This part lets a laboratory pipette hang on the user's index finger, and takes the finger's reaction when the thumb pushes the tips off.

- It plugs into an oblong socket in the back of the grip: 10.24 wide and 4.44 high at its floor, 5.8 deep, opening outward by 0.6° a side. The floor is 2 thick with a central hole of 2.4, reached only from inside the grip before it is closed.
- It must arch over a gloved finger 18 mm thick that lies against the grip, whose surface below the socket is 0.7 outward of the socket's floor.
- A start key sits 14 mm below the socket's centre and must stay within a fingertip's reach.
- Loads: 3.1 N of weight all day; up to 45 N upward while ejecting, at worst at the free end.
- Skin contact, 70% ethanol, 5 to 50 °C.
- Yearly need: 3,000.

The 45 N at the free end decides the section. I choose glass-filled PBT, injection moulded, for stiffness in a slim shape.

The section is an oblong of 10.3 x 4.5 mm, rounded where it touches the finger. It runs straight for 6 mm to fill the socket, then bends down on a 16 mm radius through 58°. That leaves an inner radius of 13.7 mm, enough for an 18 mm gloved finger against the grip. The end is rounded in both directions.

The hook stands 17.6 mm out of the socket. At its mouth the stress is 45 x 17.6 / 29 mm³ = 27 MPa, which this material carries easily.

A 2 x 8 tapping screw from inside passes the 2 mm floor and bites 6 mm into the root. The 1.7 mm pilot hole is 6.8 mm deep, so the screw does not bottom. The socket, not the screw, should take the bending. With a parallel root it does not at first: the socket opens, which leaves 0.08 mm a side at the mouth. Such a hook can tilt by 1° before the socket holds it, and until then 45 N at the free end pries on the screw with up to 45 x 23.3 / 2.2 = 480 N. So the root widens with the socket by 0.6° a side, from 10.2 x 4.4 mm at its foot to 10.32 x 4.52 mm at the mouth. Pointed crush ribs 0.05 mm high, two on its top and two on its underside, take up the last 0.02 mm a side. They enter freely and bite only over the last 3 mm. If a hard push sinks them in, the hook tilts by 0.4° at most before the root's faces bear.

The model, in CadQuery:

```python
"""Finger hook."""

import math

import cadquery as cq

PILOT_D = 1.7
MEDIUM_SCREW = 8
DRAFT = 0.6  # the socket's, a side
ROOT_W = 10.2  # at the root's foot
ROOT_T = 4.4
HOOK_ROOT = 6
HOOK_W = ROOT_W + 2 * HOOK_ROOT * math.tan(math.radians(DRAFT))
HOOK_T = ROOT_T + 2 * HOOK_ROOT * math.tan(math.radians(DRAFT))
RIB_H = 0.05
RIB_X = 2.5
HOOK_R = 16
HOOK_SWEEP = 58
HOOK_FLOOR = 2

# straight root, running to the back and widening with the socket
root = (
    cq.Workplane("ZX")
    .slot2D(ROOT_W, ROOT_T, 90)
    .workplane(offset=HOOK_ROOT)
    .slot2D(HOOK_W, HOOK_T, 90)
    .loft(ruled=True)
)

# crush ribs: the upper and lower corners of two square bars within the root
for x in (-RIB_X, RIB_X):
    bar = (
        cq.Workplane("ZX", origin=(x, 0, 0))
        .polygon(4, ROOT_T + 2 * RIB_H)
        .workplane(offset=HOOK_ROOT)
        .polygon(4, HOOK_T + 2 * RIB_H)
        .loft(ruled=True)
    )
    root = root.union(bar)

# downward bend
bend = (
    cq.Workplane("ZX", origin=(0, HOOK_ROOT, 0))
    .slot2D(HOOK_W, HOOK_T, 90)
    .revolve(HOOK_SWEEP, (-HOOK_R, 0), (-HOOK_R, -1))
)

# rounded tip: half the slot, turned about the middle of the bend's end
sweep = math.radians(HOOK_SWEEP)
end = cq.Plane(
    origin=(0, HOOK_ROOT + HOOK_R * math.sin(sweep), HOOK_R * (math.cos(sweep) - 1)),
    xDir=(1, 0, 0),
    normal=(0, math.cos(sweep), -math.sin(sweep)),
)
tip = (
    cq.Workplane(end)
    .moveTo(0, -HOOK_T / 2)
    .lineTo((HOOK_W - HOOK_T) / 2, -HOOK_T / 2)
    .threePointArc((HOOK_W / 2, 0), ((HOOK_W - HOOK_T) / 2, HOOK_T / 2))
    .lineTo(0, HOOK_T / 2)
    .close()
    .revolve(180, (0, 0), (0, -1))
)

# pilot hole for the screw
pilot = cq.Workplane("ZX").circle(PILOT_D / 2).extrude(MEDIUM_SCREW - HOOK_FLOOR + 0.8)

result = root.union(bend).union(tip).cut(pilot)
```
